- What it does: the lever that a gloved hand squeezes to shut a toggle clamp.
- Positions in mm with the clamp locked; origin at the jaw pivot, y toward the jaws, x toward the other handle.
- Jaw, 6 thick, on a pin at (−32.5, 4.5); it must swing through the handle's upper end as the clamp opens.
- Link, 6 thick, on a pin at (−14.2, −24.8). Its toe reaches 11.9 from that pin and should stop on the handle with the link 55° open.
- Both pins are stepped, 6.85 mm through one side and 5.85 through the other, and carry 8.4 kN.
- Release lever, 6.2 wide, on a 3.85 mm pin at (−11, −55). Its back follows a 202 radius about (−216.7, −97) and rests on the handle. Its tip, at y = −149, needs 15 clear for the thumb.
- Squeeze: up to 410 N.
- Yearly need: 20,000.

Two plates joined by spacers would hold the pins but leave sharp edges in the palm. A channel pressed from 2 mm C45 straddles the jaw and link, houses the release lever and gives the hand a full round back.

It is 6.5 mm wide inside. The back curves at 200 mm radius outside, so its inner face matches the lever's 202 mm. The inside of the back also stops the link's toe.

Above y = −8.5 the back is cut away, leaving two cheeks that let the jaw swing through. The lower end stops at y = −130, so 19 mm of the lever stands clear.

Each cheek takes half of 8.4 kN. On the thinner end of the pin that is 4200 / (5.85 × 2) = 359 MPa of bearing, which is why the handle is hardened to 38 HRC. Both walls are pierced in line. It is then tumbled, nickel plated and baked.

The part in FreeCAD (millimetres):

```python
"""Moving handle."""

from math import acos, atan2, copysign, cos, dist, sin, tau

import FreeCAD as App
import Part
from FreeCAD import Vector

B = (-32.5, 4.5)
C = (-14.2, -24.8)
R = (-11, -55)
SHEET = 2
JAW_T = 6
FIXED_JAW_T = JAW_T + 0.3  # the other handle's jaw, riveted tight between its cheeks; both handles' channels are one width
CHANNEL = FIXED_JAW_T + 0.2
HALF = CHANNEL / 2 + SHEET
PIVOT_D, TENON_D = 7, 6  # holes for the stepped pins, with 0.15 play: in the lower cheek and the joint, and in the upper cheek
LEVER_PIVOT_D = 4
GRIP_CENTRE, GRIP_R = (-216.7, -97), 200
GRIP_FRONT_Y = -8.5  # the back is cut away to here, and clears the jaw when wide open
GRIP_FORM = [(20, -160, 10), (20, 30, 10), (-45, 30, 10), (*GRIP_CENTRE, -GRIP_R), (-15, -160, 10)]
GRIP = [(*B, 7.2), (-38.5, -3.8, -2.5), (-45, -8.5, 0), (-30, -131, 0), (-21, -118, 12), (-406, -65, 400), (-27, -28, 20)]


def outline(arcs, z):
    """The closed wire of the arcs and the tangents between them, at height z."""
    following = [*arcs[1:], arcs[0]]
    runs = []
    for (x0, y0, r0), (x1, y1, r1) in zip(arcs, following):
        out = atan2(y1 - y0, x1 - x0) - acos((r0 - r1) / dist((x0, y0), (x1, y1)))
        start = Vector(x0 + r0 * cos(out), y0 + r0 * sin(out), z)
        end = Vector(x1 + r1 * cos(out), y1 + r1 * sin(out), z)
        runs.append((out, start, end))
    edges = []
    for (x, y, r), (out, start, end), (next_out, next_start, _) in zip(following, runs, [*runs[1:], runs[0]]):
        edges.append(Part.LineSegment(start, end).toShape())
        if r:
            # a negative radius turns clockwise
            turn = (next_out - out) % copysign(tau, r)
            middle = out + turn / 2
            through = Vector(x + r * cos(middle), y + r * sin(middle), z)
            edges.append(Part.Arc(end, through, next_start).toShape())
    return Part.Wire(edges)


def trough(arcs, width, inset=0):
    """A solid with a full round edge, inset under its skin."""
    half = width / 2 - inset
    wire = outline([(x, y, r - inset) for x, y, r in arcs], -half)
    solid = Part.Face(wire).extrude(Vector(0, 0, 2 * half))
    rims = [edge for edge in solid.Edges if edge.BoundBox.ZLength < 0.01]
    return solid.makeFillet(half - 0.05, rims)


handle = (
    trough(GRIP_FORM, 2 * HALF)
    .cut(trough(GRIP_FORM, 2 * HALF, SHEET))
    .common(Part.Face(outline(GRIP, -CHANNEL)).extrude(Vector(0, 0, 2 * CHANNEL)))
)

# the back is cut away where the cheeks straddle the jaw
handle = handle.cut(Part.makeBox(30, 30, CHANNEL, Vector(B[0] - 15, GRIP_FRONT_Y, -CHANNEL / 2)))

for x, y in (B, C):
    handle = handle.cut(Part.makeCylinder(TENON_D / 2, 2 * CHANNEL, Vector(x, y, -CHANNEL)))
    handle = handle.cut(Part.makeCylinder(PIVOT_D / 2, CHANNEL, Vector(x, y, -CHANNEL)))
handle = handle.cut(Part.makeCylinder(LEVER_PIVOT_D / 2, 2 * CHANNEL, Vector(*R, -CHANNEL)))

result = handle.removeSplitter()
Part.show(result)
```
